- Holds one edge of a louvred contact strip down in its groove; one ring is needed at each edge. Datum: the strip's mid-width.
- Strip: wrapped round a seat, 52.3 mm across over its thin carrier. A plain rail lies from 4.25 to 6.25 on each side; the louvres reach to 4 and must twist freely.
- Groove wall: at 6.35. The grooved body is 54.8 across and slides into a cup of 55 bore.
- The louvres wipe along the cup at each plugging and tug at the strip.
- The ring goes on from outside, over the body, without tools that could mark silver.
- Up to about 90 °C, beside 1,250 A.
- Quantity: 20,000 a year, two for each plug.

An open ring of flat spring wire can be sprung over the body and then holds by its own tension. Hard 301 stainless stays elastic at 90 °C and is coiled from wire with almost no waste.

The wire is 2 mm wide, the full rail, and stays 0.25 clear of the louvres. Its bore is drawn at 52.15, 0.15 into the strip; it grips because its free bore is only about 48.7. At 1 mm thick on the strip it stands 54.3 across, 0.25 a side below the body, so it never touches the cup. It covers 357°; the gap of about 1.4 mm leaves almost no rail free, and is set opposite the strip's own seam.

Tension comes from coiling the ring 25° further than it sits, about 7% tighter. Straightening it to size takes a moment of some 85 N·mm, so an end lifts only at 85/26.6 ≈ 3 N. That is modest, but the groove wall takes the sideways tug. Tumbling removes burrs that could scratch the silver.

The model, in FreeCAD:

```python
"""Retaining ring. The origin is at its own mid-width, 5.25 from the strip's."""

import FreeCAD as App
import Part
from FreeCAD import Vector

GROOVE_D = 52
BAND_T = 0.15
RETAINER_ID, RETAINER_W = GROOVE_D + BAND_T, 2  # a spring ring of flat wire over each rail of the band, drawn into what it grips
RETAINER_T = 1
RETAINER_ARC = 357

base = Vector(0, 0, -RETAINER_W / 2)
axis = Vector(0, 0, 1)
outer = Part.makeCylinder(RETAINER_ID / 2 + RETAINER_T, RETAINER_W, base, axis, RETAINER_ARC)
bore = Part.makeCylinder(RETAINER_ID / 2, RETAINER_W, base, axis)
ring = outer.cut(bore)

result = ring
Part.show(result)
```
